In a toy's travel drive, an upright shaft of 2 mm steel, knurled where gears are pressed on, needs a gear near its top. A PA6 pinion with 10 teeth of module 0.5 drives it at 2,000 rpm. The pinion's axis is 10 mm away, and its profile is shifted outward by 0.4 of a module. The gear has to turn at a third of that speed and pass on 12 N mm.

Heights are from the top face of the gearbox shelf that the shaft passes through. The pinion's teeth run from 0.2 to 5.1. Above them a disc of 9.1 mm radius on the pinion's shaft overhangs our gear. The shelf's hole is 7.2 mm across, and the gear must keep the shaft from dropping through it. Production is 200,000 a year.

A third of the speed means 30 teeth, and (10 + 30) x 0.5 / 2 gives exactly the 10 mm between the shafts. The pinion's teeth are shifted outward, so this gear's are shifted inward by the same amount; otherwise the two would jam at that distance.

The tooth load is small, 12 / 7.5 = 1.6 N, so a 2.6 mm face in acetal is ample. Acetal also runs well against the nylon pinion.

The hub does more than the teeth. Below, it is 8.6 mm across, wider than the 7.2 mm hole, so it carries the shaft on the shelf and lifts the teeth clear of it. Above, a 5 mm boss lengthens the bore to 4.1 mm, 3.8 mm of it press fit, and still ends 0.8 mm under the overhanging disc. The bore is 1.98 mm with a lead-in at its lower end.

CAD program (build123d, mm):

```python
"""Turret gear. The shelf's top face is at z = 25.9; the gear is drawn 0.2 above it."""

import math
from build123d import *

DRAFT = 1
PIN_PRESS = 1.98
LEAD_IN = 0.3
PRESSURE, BACKLASH, SHIFT, TIP_RELIEF = math.radians(20), 0.16, 0.4, 0.2
FINE = 0.5
TURRET_STAGE = (10, 30)
CUT = Mode.SUBTRACT
SKETCH_PLANES = {"x": Plane.YZ, "y": Plane.XZ, "z": Plane.XY}


def plane(axis, at):
    """The sketch plane across an axis: (y, z) on x, (x, z) on y, (x, y) on z."""
    return SKETCH_PLANES[axis].offset(-at if axis == "y" else at)


def contour(corners):
    """A closed wire through corners (u, v), or (u, v, radius) where rounded."""
    runs = []
    for before, here, after in zip(corners[-1:] + corners[:-1], corners, corners[1:] + corners[:1]):
        p = Vector(*here[:2])
        if len(here) < 3 or not here[2]:
            runs.append([p])
            continue
        a, b = (Vector(*before[:2]) - p).normalized(), (Vector(*after[:2]) - p).normalized()
        half = math.acos(a.dot(b)) / 2
        leg, crown = here[2] / math.tan(half), here[2] / math.sin(half) - here[2]
        runs.append([p + a * leg, p + (a + b).normalized() * crown, p + b * leg])
    edges = []
    for run, following in zip(runs, runs[1:] + runs[:1]):
        if len(run) == 3:
            edges.append(Edge.make_three_point_arc(*run))
        if (run[-1] - following[0]).length > 1e-6:
            edges.append(Edge.make_line(run[-1], following[0]))
    return Wire(edges)


def polar(centre, radius, angle):
    return centre[0] + radius * math.cos(math.radians(angle)), centre[1] + radius * math.sin(math.radians(angle))


def prism(axis, outline, start, end, taper=DRAFT):
    """An extrusion that has the outline at start and narrows by the taper toward end."""
    base = plane(axis, start)
    way = Vector(*(float(axis == name) for name in "xyz")) * math.copysign(1, end - start)
    solid = Solid.extrude(base * Face(outline if isinstance(outline, Wire) else contour(outline)), way * abs(end - start))
    if not taper:
        return solid
    return solid.draft([f for f in solid.faces() if abs(f.normal_at().dot(way)) < 0.5], Plane(base.origin, z_dir=way), taper)


def peg(axis, centre, d, start, end, taper=DRAFT):
    """A round extrusion, d across at start."""
    way = Vector(*(float(axis == name) for name in "xyz")) * math.copysign(1, end - start)
    base, length = Plane(plane(axis, start).from_local_coords(tuple(centre)), z_dir=way), abs(end - start)
    return Solid.make_cone(d / 2, d / 2 - length * math.tan(math.radians(taper)), length, base) if taper else Solid.make_cylinder(d / 2, length, base)


def turned(axis, centre, profile):
    """A revolve of (radius, place along the axis[, rounding]) about an axis through centre."""
    way = Vector(*(float(axis == name) for name in "xyz"))
    base = plane(axis, 0)
    origin = base.from_local_coords(centre)
    return Solid.revolve(Plane(origin, base.x_dir, base.x_dir.cross(way)) * Face(contour(profile)), 360, Axis(origin, way))


def both(*solids):
    """Features on the left side, with their mirror images on the right."""
    return [*solids, *(s.mirror(Plane.YZ) for s in solids)]


def pad(axis, outline, start, end, taper=DRAFT, mode=Mode.ADD, mirrored=False):
    solid = prism(axis, outline, start, end, taper)
    add(both(solid) if mirrored else solid, mode=mode)


def boss(axis, centres, d, start, end, taper=DRAFT, mode=Mode.ADD):
    add([peg(axis, centre, d, start, end, taper) for centre in centres], mode=mode)


def seat_bore(axis, centres, d, mouth, end):
    """Straight pin holes with a lead-in."""
    way, r = math.copysign(1, end - mouth), d / 2
    add([turned(axis, centre, [(0, mouth), (r + LEAD_IN, mouth), (r, mouth + way * LEAD_IN), (r, end), (0, end)]) for centre in centres], mode=CUT)


def teeth(module, count, phase=0, shift=0):
    """The outline of an involute gear of 20 degrees, with one tooth pointing along the phase."""
    pitch = module * count / 2
    base, tip, root = pitch * math.cos(PRESSURE), pitch + module * (1 + shift - (shift > 0) * TIP_RELIEF), pitch - module * (1.25 - shift)
    involute = lambda angle: math.tan(angle) - angle
    thick = module * (math.pi / 2 + 2 * shift * math.tan(PRESSURE)) - BACKLASH / 2
    half = lambda r: math.degrees(thick / (2 * pitch) + involute(PRESSURE) - involute(math.acos(min(base / r, 1))))
    flank, edges = [root, (max(base, root) + tip) / 2, tip], []
    for k in range(count):
        middle = phase + 360 * k / count
        rising = [polar((0, 0), r, middle - half(r)) for r in flank]
        falling = [polar((0, 0), r, middle + half(r)) for r in reversed(flank)]
        edges += [Edge.make_three_point_arc(*rising), Edge.make_line(rising[-1], falling[0]), Edge.make_three_point_arc(*falling),
                  Edge.make_line(falling[-1], polar((0, 0), root, middle + 360 / count - half(root)))]
    return Wire(edges)


with BuildPart() as gear:
    pad("z", teeth(FINE, TURRET_STAGE[1], 90 + 180 / TURRET_STAGE[1], -SHIFT), 26.6, 29.2, 0)
    boss("z", [(0, 0)], 8.6, 26.6, 26.1, 0)
    boss("z", [(0, 0)], 5, 29.2, 30.2, 0)  # gated on top, 0.8 under the disc on the pinion's shaft
    seat_bore("z", [(0, 0)], PIN_PRESS, 26.1, 31)

result = gear.part
```
